- Last gear before the output in a model truck's steering servo; runs on a fixed steel pin, 1.5 across.
- Datum: pin's axis, underside of the output wheel; output toward +x; mm.
- Drives the output wheel: PBT-GF30, 23 teeth, module 0.6, 25°, shift −0.2, at x 9.33, z 0 to 3.85, ratio 2.875. Above it stands a shaft 5.2 across.
- Driven by a PBT-GF30 pinion: 8 teeth, module 0.4, 25°, shift +0.2, at x −7.83, z 3.85 to 6.61, ratio 3.875. Below it is a drum 8.3 across.
- Thrust faces: below, a collar 2.7 across at z −0.06, on which the remains of a moulding gate stand round the pin; above, a ring 3.6 across at z 6.51, recessed 0.5 deep and 2.36 across.
- Output torque: 0.22 N m for moments, 0.38 N m in a wheel strike.
- Greased. 100,000 a year.

The output's teeth push with 0.22 N m / 6.9 mm = 32 N, and 55 N in a strike. Both mates are PBT, so I choose glass-filled nylon, which is strong and doesn't run on its own kind.

The ratios give 8 teeth at module 0.6 below and 31 at module 0.4 above. With 3.85 mm of contact and a form factor of 0.3, the pinion's roots see 46 MPa in use and about 80 in a strike. That is fine for moments, but not for continuous running.

The pinion runs on to z 4.3, so the wheel above clears the output's teeth by 0.45. The wheel is 2.15 thick and 13.0 across, and passes the output shaft with 0.2 to spare.

There is no collar, because the ends bear directly and all the height goes to teeth. A recess 0.5 deep underneath makes room for the gate mark on the collar below. This gear's own ring gate is at the top, round the bore, so no weld line falls in a tooth.

CAD program (CadQuery, mm):

```python
"""Third gear."""

import math
import cadquery as cq

STAGES = [(0.3, 8, 42), (0.3, 11, 41), (0.4, 8, 31), (0.6, 8, 23)]
FORMS = [(20, 0.4), (20, 0.3), (25, 0.2), (25, 0.2)]  # pressure angle and the pinion's shift: stout teeth in the slow stages
BACKLASH = [0.18, 0.18, 0.13, 0.1]  # taken off each wheel's teeth, in modules
CENTRE_PIN_D = 1.5
PIN_PLAY = 0.06
FINE_LEAD_IN = 0.2
WHEEL_GAP = 0.45  # between wheels that overlap: more than their end play and tilt together
GATE_W, GATE_GAP, GATE_ROOM = 0.3, 0.1, 0.5  # ring gate round each cluster gear's bore, and the room beside and over what is left of it
THIRD_FACE = 2.15
OUTPUT_FACE = 3.85
THIRD_H = OUTPUT_FACE + WHEEL_GAP + THIRD_FACE


def polar(r, degrees):
    return r * math.cos(math.radians(degrees)), r * math.sin(math.radians(degrees))


def tip_radius(module, teeth, shift):
    return module * (teeth / 2 + 1 + shift)


def involute(module, teeth, pressure_angle, shift, backlash, first, z):
    """A spur gear's outline at height z, with the middle of a tooth at the angle first."""
    alpha = math.radians(pressure_angle)
    base = module * teeth / 2 * math.cos(alpha)
    tip = tip_radius(module, teeth, shift)
    root = tip - 2.25 * module
    foot = root + 0.25 * module  # where the round root begins
    start = max(base, foot)
    middle = (start + tip) / 2

    def half(r):
        roll = math.acos(min(base / r, 1))
        thick = (math.pi / 2 + 2 * shift * math.tan(alpha) - backlash) / teeth
        return math.degrees(thick + math.tan(alpha) - alpha - math.tan(roll) + roll)

    outline = cq.Workplane("XY", origin=(0, 0, z)).moveTo(*polar(foot, first - half(start)))
    for k in range(teeth):
        a = first + 360 * k / teeth
        if start > foot:
            outline = outline.lineTo(*polar(start, a - half(start)))
        outline = (
            outline.threePointArc(polar(middle, a - half(middle)), polar(tip, a - half(tip)))
            .lineTo(*polar(tip, a + half(tip)))
            .threePointArc(polar(middle, a + half(middle)), polar(start, a + half(start)))
        )
        if start > foot:
            outline = outline.lineTo(*polar(foot, a + half(start)))
        outline = outline.threePointArc(polar(root, a + 180 / teeth), polar(foot, a + 360 / teeth - half(start)))
    return outline.close()


def wheel(stage, toward, z):
    """A stage's wheel, with a tooth toward its pinion."""
    (module, _, teeth), (pressure_angle, shift) = STAGES[stage], FORMS[stage]
    return involute(module, teeth, pressure_angle, -shift, BACKLASH[stage], toward, z)


def pinion(stage, toward, z):
    """A stage's pinion, with a gap toward its wheel."""
    module, teeth, _ = STAGES[stage]
    return involute(module, teeth, *FORMS[stage], 0, toward + 180 / teeth, z)


wheel_z = OUTPUT_FACE + WHEEL_GAP
bore_r = (CENTRE_PIN_D + PIN_PLAY) / 2
relief_r = bore_r + GATE_W + GATE_GAP

# the pin's bore, chamfered at its mouth, and the room for what is left of the ring gate
bore = (
    cq.Workplane("XZ")
    .polyline([
        (0, 0),
        (relief_r, 0),
        (relief_r, GATE_ROOM),
        (bore_r + FINE_LEAD_IN, GATE_ROOM),
        (bore_r, GATE_ROOM + FINE_LEAD_IN),
        (bore_r, THIRD_H),
        (0, THIRD_H),
    ])
    .close()
    .revolve(360, (0, 0, 0), (0, 1, 0))
)

gear = (
    pinion(3, 0, 0).extrude(wheel_z)
    .union(wheel(2, 180, wheel_z).extrude(THIRD_FACE))
    .cut(bore)
)

result = gear
```
